In a pipette's volume counter, ring-shaped figure wheels are stacked at 4.4 mm pitch, and this part passes the carry from one wheel to the wheel below. It turns on a fixed 2 mm axle, 6.8 mm from the wheels' axis, and others like it stand above and below at the same pitch. Heights are from its underside. The lower wheel has 20 inner notches, 1.6 mm wide, between radii 9.4 and 10.6 mm, from -0.35 to 1.1 mm. The upper wheel starts at 1.2 mm. It is relieved to 10.6 mm radius up to 2.65 mm, except for a pair of teeth beside a 1.6 mm notch; above that, up to 4 mm, its bore is smooth, 9.4 mm in radius, and only the notch breaks it. Each passing pair must move the lower wheel two notches, and between carries that wheel must not drift. The upper wheel may bring 90 N mm. 60,000 are needed yearly.

Two notches per carry and a firm rest between carries suggest six leaves of two heights. A carry turns the pinion by a third, or two leaves. Three short leaves, 2.2 mm high, end inside the upper wheel's relief, where only the pair of teeth can catch them. Three long ones, 3.6 mm high, reach the smooth bore. At rest two of them lie 0.1 mm from it, so the pinion and the lower wheel cannot drift.

The leaves are 1.2 mm thick with round ends at 3.6 mm radius, which puts them 1 mm into the notches. At 90 N mm the tooth force is about 9 N; with a 1.15 mm lever to the hub, a short leaf sees about 20 MPa. Acetal carries that and runs dry on the axle, with 0.09 mm of clearance all round.

The hub is 4.4 mm high, so that stacked pinions space each other. All leaves are open along the axis, and a plain two-part precision mould forms them.

The model, in CadQuery:

```python
"""Carry pinion. Three short leaves are driven; three long ones also lock against the bore of the wheel above"""

import cadquery as cq

WHEEL_PITCH = 4.4
LEAF_R = 3
LEAF_W = 1.2
PINION_DROP = 1.2
AXLE_D = 2


p = cq.Workplane("XY").circle(1.95).extrude(WHEEL_PITCH)
for start, height in ((90, PINION_DROP + 1), (30, PINION_DROP + 2.4)):
    leaf = (
        cq.Workplane("XY")
        .center(LEAF_R / 2, 0)
        .slot2D(LEAF_R + LEAF_W, LEAF_W)
        .extrude(height)
    )
    for turn in (0, 120, 240):
        p = p.union(leaf.rotate((0, 0, 0), (0, 0, 1), start + turn))

bore = cq.Workplane("XY").circle(AXLE_D / 2 + 0.09).extrude(WHEEL_PITCH)

result = p.cut(bore)
```
